Five a year are needed of the piece that holds a pintle hook at the rear of a 3 t unmanned vehicle. The hook's base is 120 x 110 x 16 mm, with four 13.5 mm holes on 86 mm across by 56 mm high, and a 3 mm steel skin lies between base and piece. Measured from the centre of those holes, two upright frame plates show their inner faces at 235 mm to each side. Two level ribs, 9.5 mm thick and 80 mm deep, meet the piece's back at 55 mm above and below centre, and run from one frame plate to the other. The hook can pull with 22 kN, the most that the wheels can give. Nobody can reach behind the piece once the skin is on.

The pull has to travel from four screws to frame plates 470 mm apart. With half of 22 kN acting 192 mm from each support, the bending is 2.1 kN·m. A 140 x 15.9 mm plate alone would see about 430 MPa across its holes, above the yield of S355. Welded to the two ribs it becomes the back of a channel, and the stress falls to 50 MPa at the ribs' far edges.

So the part itself can stay a plain laser-cut rectangle, 469.9 x 140 x 15.9 mm. The length leaves 0.05 mm at each end for fitting between the frame plates. The height leaves 10 mm beyond each rib for its outer weld.

As there is no access from behind, the four holes are threaded M12. The thickness gives them 1.3 diameters of thread, and each carries 5.5 kN of the straight pull.

The model, in build123d:

```python
"""Coupling plate."""

import math
from build123d import *

T16 = 15.88
ROOT_GAP = 0.05
COUPLING_BOLTS = (86, 56)
RIB_Y = 235
LOW, HIGH = (Align.CENTER, Align.CENTER, Align.MIN), (Align.CENTER, Align.CENTER, Align.MAX)


def sin(degrees):
    return math.sin(math.radians(degrees))


def tan(degrees):
    return math.tan(math.radians(degrees))


def grid(dx, dy):
    """The four corners of a rectangle about the origin."""
    return [(i * dx / 2, j * dy / 2) for i in (-1, 1) for j in (-1, 1)]


def spot(plane, u, v, w=0):
    return plane.from_local_coords((u, v, w))


def filleted(points, radii, closed):
    """The edges of a polyline whose corners are rounded."""
    runs, edges = [], []
    for k, (p, r) in enumerate(zip(points, radii)):
        if not r or not closed and k in (0, len(points) - 1):
            runs.append((p, None, p))
            continue
        a, b = (points[k - 1] - p).normalized(), (points[(k + 1) % len(points)] - p).normalized()
        half = a.get_angle(b) / 2
        runs.append((p + a * (r / tan(half)), p + (a + b).normalized() * (r / sin(half) - r), p + b * (r / tan(half))))
    for k, (start, middle, end) in enumerate(runs):
        if middle is not None:
            edges.append(Edge.make_three_point_arc(start, middle, end))
        following = runs[(k + 1) % len(runs)][0]
        if (closed or k < len(runs) - 1) and (following - end).length > 1e-6:
            edges.append(Edge.make_line(end, following))
    return edges


def outline(points, plane=Plane.XY):
    """A face through corners (u, v) or (u, v, radius)."""
    return Face(Wire(filleted([spot(plane, *p[:2]) for p in points], [p[2] if len(p) > 2 else 0 for p in points], True)))


def oblong(w, h, r=0, at=(0, 0)):
    return [(at[0] + i * w / 2, at[1] + j * h / 2, r) for i, j in ((-1, -1), (1, -1), (1, 1), (-1, 1))]


def slab(points, t, plane=Plane.XY, mode=Mode.ADD):
    extrude(outline(points, plane), t, dir=plane.z_dir, mode=mode)


def boss(d, h, points=((0, 0),), plane=Plane.XY, mode=Mode.ADD):
    """Cylinders that stand on the plane; with a negative h they hang under it."""
    with Locations(*(plane.location * Pos(*p) for p in points)):
        Cylinder(d / 2, abs(h), align=LOW if h > 0 else HIGH, mode=mode)


def holes(d, depth, points=((0, 0),), plane=Plane.XY):
    """Holes from the plane along its normal; against it with a negative depth."""
    boss(d, depth, points, plane, Mode.SUBTRACT)


with BuildPart() as plate:
    slab(oblong(2 * (RIB_Y - ROOT_GAP), 140), T16)
    holes(12, T16, grid(*COUPLING_BOLTS))

result = plate.part
```
